When a palletizing robot's arm leans back, a flat cable sleeve, 64 mm wide and 18 thick, rolls off the shoulder into a trough on the column, and this part is the trough's far wall and its floor. With x up the sloping web that it stands on, y across the robot and z off the web, it is held by two M8 screws at x = 45 and 245, y = 7, which also hold the near wall's foot on top of it; the near wall's inner face is at y = 28, the sleeve's middle at y = 63, and two M6 spacers, 70 mm long, tie the walls at (x, z) = (70, 268) and (−52, 160). The sleeve's fixed end hangs from a clip on an M8 screw at (−9, 232), loads are only the cables' weight and sway, the hall is dusty, and 120 are needed a year.

A single bend gives both surfaces: the foot runs under the sleeve as the floor, and the wall rises from its edge. I cut it by laser from 3.04 mm DC01, bend it to an inside radius of one thickness, and paint it.

The spacers put the wall's inner face at y = 98, so the sleeve has 3 mm of play on each side. The foot reaches back to y = −8, past the two screws, and is 290 mm long.

The wall is longer than the foot. It runs down to about x = −81 to carry the lower spacer and the clip, but that overhang starts above the bend, so the bend line stays straight and 290 mm long. It rises to about 314 mm, enough to hold the upper spacer and guide the loop. Its free corners are rounded and the cut edges are broken by 0.3 mm, because the woven sleeve rubs along them at each stroke.

CAD program (CadQuery, mm):

```python
"""Far trough side. Its foot is the trough's floor."""

import cadquery as cq

BREAK = 0.3  # chamfer of cut edges that a hand meets
CLEAR = {3: 3.4, 4: 4.5, 5: 5.5, 6: 6.6, 8: 9, 10: 11, 12: 13.5, 16: 17.5, 20: 22, 24: 25}

CROSS_WEB = [(212, 640), (236, 640), (236, 700, 20), (470, 868, 8), (456, 886, 8), (212, 712, 30)]
BAND_Y = 63
TROUGH_W, TROUGH_T, TROUGH_L, TROUGH_EDGE, TROUGH_SILL = 70, 3.04, 290, -8, 20  # x along the web, z off it
TROUGH_Y = (BAND_Y - TROUGH_W / 2, BAND_Y + TROUGH_W / 2)  # its walls' inner faces
TROUGH_WALL = [(0, TROUGH_SILL), (TROUGH_L, TROUGH_SILL), (TROUGH_L, 100, 60), (270, 190, 100), (274, 250, 30), (245, 316, 15), (-5, 272, 20), (-84, 156, 40), (-60, 50, 30)]
TROUGH_SCREWS, TROUGH_TIES, TROUGH_CLIP = [(45, 7), (245, 7)], [(70, 268), (-52, 160)], (70, 896)

(WEB_X, WEB_Z, _), WEB_TOP = CROSS_WEB[5], CROSS_WEB[4]
run, rise = WEB_TOP[0] - WEB_X, WEB_TOP[1] - WEB_Z
TROUGH = cq.Plane(origin=(WEB_X, 0, WEB_Z), xDir=(run, 0, rise), normal=(-rise, 0, run))

y = TROUGH_Y[1]
t = TROUGH_T

foot = (
    cq.Workplane("YZ")
    .moveTo(TROUGH_EDGE, 0)
    .lineTo(y - t, 0)
    .tangentArcPoint((y + t, 2 * t), relative=False)
    .lineTo(y + t, TROUGH_SILL)
    .lineTo(y, TROUGH_SILL)
    .lineTo(y, 2 * t)
    .tangentArcPoint((y - t, t), relative=False)
    .lineTo(TROUGH_EDGE, t)
    .close()
    .extrude(TROUGH_L)
)

wall = (
    cq.Workplane("XZ", origin=(0, y, 0))
    .polyline([corner[:2] for corner in TROUGH_WALL])
    .close()
    .extrude(-t)
)
for x, z, r in TROUGH_WALL[2:]:
    wall = wall.edges(cq.selectors.NearestToPointSelector((x, y + t / 2, z))).fillet(r)

part = foot.union(wall)

# Every square edge of the cut sheet, but not the seams of its bend and rounded corners
foot_ends = part.edges("|Y").filter(lambda e: e.Center().z < TROUGH_SILL + 1)
part = part.edges("(not (|X or |Y)) or (|X and <Y)").add(foot_ends).chamfer(BREAK)

# Screw holes in the floor
part = part.cut(cq.Workplane("XY").pushPoints(TROUGH_SCREWS).circle(CLEAR[8] / 2).extrude(t))

# Clip and tie holes in the wall
clip = TROUGH.toLocalCoords(cq.Vector(TROUGH_CLIP[0], y, TROUGH_CLIP[1]))
for spots, d in (([(clip.x, clip.z)], CLEAR[8]), (TROUGH_TIES, CLEAR[6])):
    part = part.cut(cq.Workplane("XZ", origin=(0, y, 0)).pushPoints(spots).circle(d / 2).extrude(-t))

result = part
```
